A thin carbon heel spring is bolted under the midfoot of a prosthetic foot. The screws come from above, and their threads must be held from the walking side.

- The spring is about 4.1 mm thick here. Heights count down from its upper face, the joint.
- Screw: M6, tightened to 8 N·m, which clamps about 6.7 kN. Its tip reaches 4.4 mm below the joint.
- Heel loads pry up to 1.85 kN on each screw.
- The spring's front edge is 12.5 mm from the screw's axis; keep within 20 mm across.
- Nothing may stand more than 0.5 mm out of the sole.
- The clamp must squeeze the spring, not this part.
- It will be bonded in, and must need no tool from below.
- Wet surroundings.

Two go into each foot, so 2,000 are needed a year.

The nut has to spread 6.7 kN over laminate inside a 4.1 mm plate. A countersunk head 16 mm across presses about 46 MPa on its seat. The cone is 120° and takes only 2.2 mm of height. A 90° cone would take 3.8 mm and reach right through to the joint.

Above the cone an 8.4 mm barrel centres the nut. It stops 0.15 mm short of the joint, so the screw clamps the spring and not the nut. The whole nut is 4.15 mm long and threaded throughout. That is short for M6, so the thread needs a pull test.

The outer face is slightly crowned and stands about 0.2 mm out of the sole. The nut is 316 stainless for the wet, turned, tapped and parted from bar in one set-up.

The model, in build123d:

```python
"""Sleeve nut. z = 0 is the cone's rim, 3.5 mm below the joint, and z runs up towards the joint."""

from math import radians, tan
from build123d import *

KEEL_T = 6  # the foot's main spring, which lies on top of the joint
M6 = 6
NUT_HEAD_D = 16
NUT_CONE = 120
NUT_BARREL_D = 8.4
NUT_SEAT, NUT_SHORT = -9.5, 0.15  # the cone's rim, counted from the main spring's top face, and how far the barrel stays below the joint
NUT_RIM, NUT_CROWN, NUT_FACE_D = 0.3, 0.5, 7


def drill_point(d, angle):
    return d / 2 / tan(radians(angle / 2))


NUT_TOP = -KEEL_T - NUT_SHORT - NUT_SEAT
NUT_PROFILE = [  # radius and height over the cone's rim, from the face to the barrel's end
    (NUT_FACE_D / 2, -NUT_RIM - NUT_CROWN), (NUT_HEAD_D / 2, -NUT_RIM), (NUT_HEAD_D / 2, 0),
    (NUT_BARREL_D / 2, drill_point(NUT_HEAD_D - NUT_BARREL_D, NUT_CONE)), (NUT_BARREL_D / 2, NUT_TOP),
]

with BuildPart() as nut:
    with BuildSketch(Plane.XZ):
        Polygon((M6 / 2, NUT_PROFILE[0][1]), *NUT_PROFILE, (M6 / 2, NUT_TOP), align=None)
    revolve()

result = nut.part
```
